An operator has to see through the steel front of a 10 kV cubicle whether the switch's blades are open, without being able to reach them. The front is 2 mm thick and has an opening of 580 x 180 mm with 15 mm corners; from the opening's centre, its four 6.6 mm holes for M6 screws lie 305 mm to either side and 105 mm up and down. The window goes against the inner face, where the tips of the open blades, which stay live, come to about 190 mm from it. It has to bear knocks at -25 to +40 °C, and 40 are made each year.

What matters here is a clear sheet that doesn't shatter when knocked, since live blades are behind it. Polycarbonate stays tough at -25 °C, where glass or acrylic could break and leave the opening bare. It also insulates, so it brings no earthed metal nearer to the blades.

The pane is a plain rectangle of 640 x 240 x 4 mm, which laps the opening by 30 mm on every side. As it lies behind the steel, a push from the front is borne by its screws. Four at its corners stand 610 mm apart along the pane, which is too far: even if the steel keeps its ends from tilting, a push of 40 N in the middle bows it by 40 x 610³ / (192 x 2300 MPa x 1280 mm⁴) = 16 mm, and its long edges then let a finger in. So it has four more, 100 mm to either side of the centre and 105 mm up and down, and the front's designer is asked for four more 6.6 mm holes there. The same push then bows the long edges by at most 40 x 200³ / (48 x 2300 x 1280) = 2.3 mm. Right at an edge, midway between two screws, it bows even a strip of 60 mm on its own by only 40 x 205³ / (48 x 2300 x 320) = 9.8 mm, so a finger of 12 mm stays out.

The eight holes sit 15 mm from the pane's edges and 15 mm outside the opening, in the middle of the lap. They are 8 mm because 6.6 mm, as in the front, is too tight for the cold: from 20 to -25 °C the pane shrinks 45 x 0.000055 x 610 = 1.5 mm more than the steel between its end screws, while 6.6 mm holes in both pane and front together give 1.2 mm. With 8 mm in the pane they give 2.6 mm, and the screws are only snug, so that it can slide and isn't strained at its holes. So that the switch's shocks don't loosen them, they are M6 x 16 with self-locking flange nuts. The blank is sawn to size and bored on a router; with straight edges it needs no shaped cut.

CAD program (OpenSCAD, mm):

```openscad
// Window pane.

$fn = 96;

pane_hole = 8;  // for M6; the pane shrinks more than the steel
pane = [640, 240];
pane_t = 4;
pane_screws = [for (x = [-305, -100, 100, 305], z = [-105, 105]) [x, z]];
eps = 0.1;

// Cylinders along Y over span; points are [x, z].
module pins(d, points, span) {
    for (p = points)
        translate([p[0], span[1], p[1]])
            rotate([90, 0, 0])
                cylinder(d = d, h = span[1] - span[0]);
}

difference() {
    translate([-pane[0] / 2, 0, -pane[1] / 2])
        cube([pane[0], pane_t, pane[1]]);
    pins(pane_hole, pane_screws, [-eps, pane_t + eps]);
}
```
